The spindle's cables and hoses reach a robot's tool bracket in one conduit, which must be held just behind the bracket plate.

1. The plate is 20 mm thick. Its long edge is free and may be drilled and tapped.
2. The conduit's centre must lie 64 mm below that edge, at a point 44 mm behind the plate's back face.
3. A bought clamp holds it, on a stem that sets the centre 64 mm from the clamp's foot. The foot takes two M8 screws 76 mm apart, in a line 6 degrees off the plate's length.
4. A snagged conduit may pull with 200 N in any direction.
5. The clamp must come off with the bracket still on the robot.
6. It moves with the tool, so weight counts. 300 a year.

The clamp's stem is exactly as long as the conduit is deep, so its foot belongs level with the plate's edge. A flat plate laid on that edge and reaching out behind does this without a bend.

I cut it by laser from 12 mm 6061-T6, 88 × 100 mm with 8 mm corners. It covers the full 20 mm of the edge and stands 68 mm out behind. The clamp hangs under it on two M8 threads tapped right through, 1.5 diameters deep. They are set 6 degrees askew, so that the conduit points where it should.

Two M6 screws, 72 mm apart, go down into the middle of the edge. The worst 200 N pull goes up and backward at 45 degrees. The lug then tips about the plate's front corner, 90 mm from the pull and 10 from the screws. They share 1.8 kN, which M6 holds easily. The lug itself bends at about 7 MPa.

The model, in build123d:

```python
"""Conduit lug, drawn from the middle of the robot's tool flange: the bracket plate's back face is at x = 40, its long edge at z = 95, and y runs along its length."""

import math
from collections import namedtuple
from build123d import *

PEDESTAL_H, SHOULDER_X, SHOULDER_Z, ARM_L, ELBOW_UP, FOREARM_L, WRIST_L = 460, 145, 540, 870, 210, 1025, 175
SIDE_STEP = 135
POSE = dict(S=-31.5, L=59, U=3.5, R=72.5, B=-42.5, T=-124)
ROLL = POSE["R"] - 180
BASE = Pos(0, 0, PEDESTAL_H) * Rot(0, 0, -90)
TURRET = BASE * Rot(0, 0, POSE["S"])
LOWER = TURRET * Pos(SHOULDER_X, 0, SHOULDER_Z) * Rot(0, POSE["L"], 0)
UPPER = LOWER * Pos(0, SIDE_STEP, ARM_L) * Rot(0, -POSE["U"], 0)
FORE = UPPER * Pos(0, 0, ELBOW_UP)
WRIST = FORE * Pos(FOREARM_L, 0, 0) * Rot(ROLL, 0, 0)
TILT = WRIST * Rot(0, POSE["B"], 0)
TOOL = TILT * Pos(WRIST_L, 0, 0) * Rot(POSE["T"], 0, 0)
CENTRE = (0, 0)


def polar(r, angle, at=CENTRE):
    return at[0] + r * math.cos(math.radians(angle)), at[1] + r * math.sin(math.radians(angle))


def corners(u, v, at=CENTRE):
    return [(at[0] + a * u, at[1] + b * v) for a, b in ((-1, -1), (1, -1), (1, 1), (-1, 1))]


LEAD_IN = 0.5
PITCH = {3: 0.5, 4: 0.7, 5: 0.8, 6: 1, 8: 1.25, 10: 1.5, 12: 1.75, 20: 2.5}
TAP_DRILL = {3: 2.5, 4: 3.3, 5: 4.2, 6: 5, 8: 6.8, 10: 8.5, 12: 10.2, 20: 17.5}
CLEARANCE = {3: 3.4, 4: 4.5, 5: 5.5, 6: 6.6, 8: 9, 10: 11, 12: 13.5, 20: 22}
FINE_PITCH = {10: 1, 12: 1.5, 14: 1, 16: 1.5}
ADAPTER_L = 40
BRACKET_T = 20
BRACKET_W = 190
BRACKET_X = ADAPTER_L + BRACKET_T
GUARD_T = 12
Screws = namedtuple("Screws", "frame way head places size length")
CLAMP_FOOT = 8
MOUTH = (-4, 228)
MOUTH_SPAN = 76
MOUTH_TURN = 6
MOUTH_SCREWS = Screws(TOOL, "-Z", BRACKET_W / 2 - CLAMP_FOOT, [polar(MOUTH_SPAN / 2, MOUTH_TURN + a, MOUTH) for a in (-90, 90)], 8, 20)
LUG_SCREWS = Screws(TOOL, "+Z", BRACKET_W / 2 + GUARD_T, [(ADAPTER_L + BRACKET_T / 2, MOUTH[1] + v) for v in (-36, 36)], 6, 25)
WAYS = {"+X": (1, 0, 0), "-X": (-1, 0, 0), "+Y": (0, 1, 0), "-Y": (0, -1, 0), "+Z": (0, 0, 1), "-Z": (0, 0, -1)}


def point(axis, h, at=CENTRE):
    """The point at h along an axis; at holds the other two coordinates in the order x, y, z."""
    u, v = at[:2]
    return Vector({"X": (h, u, v), "Y": (u, h, v), "Z": (u, v, h)}[axis[-1]])


def station(way, h, at=CENTRE, spin=0):
    """A place whose z looks the given way."""
    return Plane(point(way, h, at), x_dir=WAYS["+Y" if way[1] == "X" else "+X"], z_dir=WAYS[way]).location * Rot(0, 0, spin)


def rounded_polygon(points, radii):
    ends = []
    for k, (p, r) in enumerate(zip(points, radii)):
        a, b = (points[k - 1] - p).normalized(), (points[(k + 1) % len(points)] - p).normalized()
        half = math.radians(a.get_angle(b)) / 2
        ends.append((p + a * (r / math.tan(half)), p + (a + b).normalized() * (r / math.sin(half) - r), p + b * (r / math.tan(half))) if r else (p,))
    return closed(ends)


def closed(ends):
    """A face through corners (one point) and arcs (three), joined by lines."""
    edges = []
    for this, following in zip(ends, ends[1:] + ends[:1]):
        edges += [Edge.make_three_point_arc(*this)] if len(this) == 3 else []
        edges += [Edge.make_line(this[-1], following[0])] if (this[-1] - following[0]).length > 1e-6 else []
    return Face(Wire(edges))


def outline(axis, h, places, r=0):
    """A sketch square to an axis, through corners (u, v) or (u, v, radius)."""
    return rounded_polygon([point(axis, h, p) for p in places], [p[2] if len(p) > 2 else r for p in places])


def turn_about(axis, profile, at=CENTRE, mode=Mode.ADD):
    """Revolves a half section of (radius, height) or (radius, height, blend) about an axis."""
    sketch = rounded_polygon([point(axis, p[1], (at[0] - p[0], at[1])) for p in profile], [p[2] if len(p) > 2 else 0 for p in profile])
    return revolve(sketch, Axis(point(axis, 0, at), WAYS["+" + axis[-1]]), mode=mode)


def prism(axis, places, a, b, r=0, mode=Mode.ADD):
    """Extrudes an outline along an axis, from a to b."""
    return extrude(outline(axis, a, places, r), b - a, dir=WAYS["+" + axis[-1]], mode=mode)


Cut = namedtuple("Cut", "kind size top floor places more")


def holes(d, top, floor, places):
    """Drilled through."""
    return Cut("hole", d, top, floor, list(places), 0)


def taps(size, top, floor, places, blind=True):
    """Tapped holes; blind ones are drilled two pitches deeper."""
    return Cut("tap", size, top, floor, list(places), 2 * PITCH[size] * blind)


def clear_for(screws, floor, top=None):
    return holes(CLEARANCE[screws.size], screws.head if top is None else top, floor, screws.places)


def drill_for(cut):
    return TAP_DRILL[cut.size] if cut.kind == "tap" else cut.size - FINE_PITCH[cut.size] if cut.kind == "port" else cut.size - 0.1 * (cut.kind == "ream")


def cutter(cut):
    """Half section of a round feature, downward from its mouth."""
    r, depth = cut.size / 2, abs(cut.top - cut.floor)
    if cut.kind in ("spot", "spigot", "back"):
        return [(cut.more / 2, 0), (r, 0), (r, -depth), (cut.more / 2, -depth)]
    if cut.kind == "seat":
        return [(0, 0), (r + LEAD_IN, 0), (r, -LEAD_IN), (r, -depth), (0, -depth)]
    if cut.kind == "ream" and cut.more:
        return [(0, 0), (r, 0), (r, -depth - cut.more), (0, -depth - cut.more - r / math.tan(math.radians(70)))]
    if cut.kind in ("tap", "port") and cut.more:
        core = drill_for(cut) / 2
        return [(0, 0), (r, 0), (r, -depth), (core, -depth), (core, -depth - cut.more), (0, -depth - cut.more - core / math.tan(math.radians(70)))]
    return [(0, 0), (r, 0), (r, -depth), (0, -depth)]


def machine(*setups):
    """Takes the features of set-ups, {way: [cuts]}, out of the piece being built."""
    for way, cuts in (item for setup in setups for item in setup.items()):
        for cut in cuts:
            if cut.kind == "flat":
                prism(way, corners(cut.size[0] / 2, cut.size[1] / 2, cut.places[0]), cut.top, cut.floor, cut.more, Mode.SUBTRACT)
                continue
            tool = turn_about("Z", cutter(cut), mode=Mode.PRIVATE)
            with Locations(*[station(way, cut.top, at) for at in cut.places]):
                add(tool, mode=Mode.SUBTRACT)


LUG_HOLES = {"+Z": [taps(8, LUG_SCREWS.head, BRACKET_W / 2, MOUTH_SCREWS.places, False), clear_for(LUG_SCREWS, BRACKET_W / 2)]}

with BuildPart() as lug:
    prism("Z", corners(44, 50, (BRACKET_X - 44, MOUTH[1])), BRACKET_W / 2, LUG_SCREWS.head, 8)
    machine(LUG_HOLES)

result = lug.part
```
